Two bevel gears meet in the corner of a robot's L-shaped wrist casting. Close that corner on its open side, against dust coming in and grease going out.

Datum: the wrist centre, where both gear axes cross. The casting offers two flat faces at right angles, one 33 mm below the centre and one 33 mm to the right. Each is a rim from 43 to 50 mm in radius, and fixings may go into it. The gear teeth come within 33.8 mm of the centre on both axes.

The tool flange's neck, 46 mm across, turns through the lower face and carries the air hoses. A rubber lip seal on the neck rubs against your part's underside at about 55 mm diameter. The hoses bend just above. 1,500 robots a year, one each.

One bent sheet closes both faces without a joint between them. It is 1.5 mm stainless steel: the seal's lip rubs on it, and rust there would wear the rubber. It is laser-cut, bent once and painted on the outside only.

Both legs are 100 mm wide and end in a 50 mm radius, so they follow the casting's round rims. The sheet lies on the rims from above, which keeps its faces 0.8 mm clear of the gear teeth. Nothing may be pressed or dished inward.

A 48 mm hole in the lower leg leaves 1 mm round the turning neck and a flat ring for the lip outside it. Three M3 screws hold this leg and five the upright one, most of them at 46.5 mm radius, in the middle of the rim. The bend has an outer radius of 3 mm, so a small gap stays in the casting's corner. Liquid gasket fills it.

The model, in CadQuery:

```python
"""Wrist cover. Its origin is in the corner where the casting's two faces meet, so the wrist centre is at (0, 33, 33). X is forward, Y left and Z up."""

import math
import cadquery as cq


def polar(radius, angle):
    return radius * math.cos(math.radians(angle)), radius * math.sin(math.radians(angle))


CLEARANCE = 3.4  # for M3 screws
WRIST_HALF = 50
WRIST_CORNER = -33
WRIST_SIDE_SCREWS = [*(polar(46.5, a) for a in (20, 65, 115)), (46, -22), (-46, -22)]
WRIST_TOP_SCREWS = [polar(46.5, a) for a in (0, 90, 180)]

t = 1.5


def leg(plane, origin):
    """The outline of a leg, drawn about the wrist centre."""
    return (
        cq.Workplane(plane, origin=origin)
        .moveTo(WRIST_HALF, WRIST_CORNER)
        .lineTo(WRIST_HALF, 0)
        .threePointArc((0, WRIST_HALF), (-WRIST_HALF, 0))
        .lineTo(-WRIST_HALF, WRIST_CORNER)
        .close()
    )


foot = (
    leg("XY", (0, -WRIST_CORNER, 0))
    .pushPoints(WRIST_TOP_SCREWS)
    .circle(CLEARANCE / 2)
    .pushPoints([(0, 0)])
    .circle(48 / 2)
    .extrude(t)
)

upright = (
    leg("XZ", (0, 0, -WRIST_CORNER))
    .pushPoints(WRIST_SIDE_SCREWS)
    .circle(CLEARANCE / 2)
    .extrude(-t)
)

# bent about X
result = (
    foot.union(upright)
    .edges("|X").edges(">Y").fillet(t)
    .edges("|X").edges("<Y").fillet(2 * t)
)
```
